Inside a small belt wheel, two ball bearings of 5 × 13 × 4 mm sit on a fixed 5 mm pin. Their outer rings bear on shoulders in the wheel, 5 mm apart. Something must hold the inner rings at the same distance, so that the stack on the pin stays together and the balls are not loaded sideways.

The inner rings are about 7.5 mm across at their faces. Between the bearings the wheel's bore is 11 mm, and it turns while the pin and the inner rings stand still. The only load is light, along the pin. The bearings are not opened again, so no rust or loose burrs may form in there. 240 a year.

A short tube does it, turned from 303 stainless bar and parted off. Stainless steel needs no coating, which would add to the length and could flake into the bearings.

The length is the size that matters: 5 mm, equal to the distance between the wheel's shoulders. The bore is 5.1 mm, so it slips over the 5 mm pin. The outside is 7 mm. That stays within the inner rings' faces, so the spacer cannot rub on a shield or an outer ring, and it leaves 2 mm all round to the turning wheel. The wall of just under 1 mm is ample for a light push along the pin.

Parting off leaves a burr that would tilt a ring, so the spacers are tumbled before assembly.

CAD program (build123d, mm):

```python
"""Bearing spacer."""

from functools import cache
from build123d import *

IDLER_L = 13
BEARING = (5, 13, 4)


def outline(plane, *corners):
    """A sketch through corners (u, v) or (u, v, radius)."""
    with BuildSketch(plane) as sketch:
        with BuildLine():
            Polyline(*(c[:2] for c in corners), close=True)
        make_face()
        for u, v, radius in (c for c in corners if len(c) == 3):
            fillet(sketch.vertices().sort_by_distance((u, v, 0))[0], radius)
    return sketch.sketch


def turned(*corners, plane=Plane.XZ, axis=Axis.Z, mode=Mode.ADD):
    """Revolves a half section of (radius, height) corners."""
    revolve(outline(plane, *corners), axis, mode=mode)


@cache
def make_bearing_spacer():
    r, h = BEARING[0] / 2 + 0.05, IDLER_L / 2 - BEARING[2]
    with BuildPart() as part:
        turned((r, -h), (3.5, -h), (3.5, h), (r, h))
    return part.part


result = make_bearing_spacer()
```
